On the side of a robot's elbow this part carries a 0.45 kg valve block and holds five air tubes where they set off toward the grippers. With x backward along the forearm's axis, z up and y across, from the elbow joint's axis: the cover has M6 bosses, faced at y -86, at x, z of (-113, 19), (-79, 19), (-52, 19), (-19, 19) and (-125, -112); the valve block's two M4 screws sit at (-124, -72) and (0, -72); and five M10 x 1 tube unions must point forward at x -336, between y -110 and -128 and between z -8 and -33. The forearm turns within 80 mm of its axis, a caught tube may pull sideways with 50 N, coolant mist is everywhere, and 2,000 are needed yearly.

Valves and unions lie in two planes at right angles, so one sheet with one bend joins them without a weld. It has to ride on the arm, which favours aluminium, and 5052-H32 bends well. The inside radius is 8 mm on 5 mm sheet.

The broad part lies flat on the five bosses and carries the valve block. From there a strip 47 mm high runs forward outside the turning forearm and ends in the folded tab for the unions. A sideways pull of 50 N at the tab bends the strip most at x -230, where it starts to widen: 50 x 106 mm on 196 mm³ is about 27 MPa.

The 5 mm thickness also gives the M10 x 1 unions five turns of thread and the M4 screws seven, so nothing needs a nut behind it. The unions stand in a staggered pattern, with 15 mm or more between centres. Edges are broken and the plate is powder-coated.

The model, in CadQuery:

```python
"""Valve plate."""

import cadquery as cq

CLEARANCE = {4: 4.5, 6: 6.6, 8: 9, 10: 11}
VALVE_PAD = -86
BOX_SCREWS, BRACKET_SCREWS = [(-79, 19), (-19, 19)], [(-113, 19), (-52, 19), (-125, -112)]
VALVE_PLATE_THICK, VALVE_TAB, VALVE_TAB_END, UNIONS = 5, -336, -140, [(-110, -8), (-128, -8), (-119, -20.5), (-110, -33), (-128, -33)]
VALVE_BEND = 8  # inside radius at the tab
VALVE_ROOT = VALVE_TAB + VALVE_PLATE_THICK + VALVE_BEND
VALVE_PLATE = [(VALVE_ROOT, -44, 0), (-230, -44, 10), (-166, -136, 4), (23, -136, 4), (23, 33, 4), (-158, 33, 4), (-158, 3, 2), (VALVE_ROOT, 3, 0)]
VALVE_AT, VALVE_HOLES = (-62, -72), [(-62, 0), (62, 0)]
VALVE_SCREWS = [(VALVE_AT[0] + u, VALVE_AT[1] + v) for u, v in VALVE_HOLES]

(root, z0, _), (_, z1, _), thick = VALVE_PLATE[0], VALVE_PLATE[-1], VALVE_PLATE_THICK
bend_end = VALVE_PAD - thick - VALVE_BEND

plate = (
    cq.Workplane("XZ", origin=(0, VALVE_PAD, 0))
    .polyline([(u, v) for u, v, _ in VALVE_PLATE])
    .close()
    .extrude(thick)
)
for u, v, radius in VALVE_PLATE:
    if radius:
        corner = cq.selectors.NearestToPointSelector((u, VALVE_PAD - thick / 2, v))
        plate = plate.edges("|Y").edges(corner).fillet(radius)

# The tab, seen on edge, with its bend
tab = (
    cq.Workplane("XY", origin=(0, 0, z0))
    .moveTo(root + 1, VALVE_PAD)
    .lineTo(root, VALVE_PAD)
    .tangentArcPoint((VALVE_TAB, bend_end), relative=False)
    .lineTo(VALVE_TAB, VALVE_TAB_END)
    .lineTo(VALVE_TAB + thick, VALVE_TAB_END)
    .lineTo(VALVE_TAB + thick, bend_end)
    .tangentArcPoint((root, VALVE_PAD - thick), relative=False)
    .lineTo(root + 1, VALVE_PAD - thick)
    .close()
    .extrude(z1 - z0)
)

result = (
    plate.union(tab)
    # Clearance holes and valve threads through the plate
    .copyWorkplane(cq.Workplane("XZ", origin=(0, VALVE_PAD - thick, 0)))
    .pushPoints(BOX_SCREWS + BRACKET_SCREWS)
    .hole(CLEARANCE[6], thick)
    .copyWorkplane(cq.Workplane("XZ", origin=(0, VALVE_PAD - thick, 0)))
    .pushPoints(VALVE_SCREWS)
    .hole(4, thick)
    # Union threads through the tab
    .copyWorkplane(cq.Workplane("YZ", origin=(VALVE_TAB + thick, 0, 0)))
    .pushPoints(UNIONS)
    .hole(10, thick)
)
```
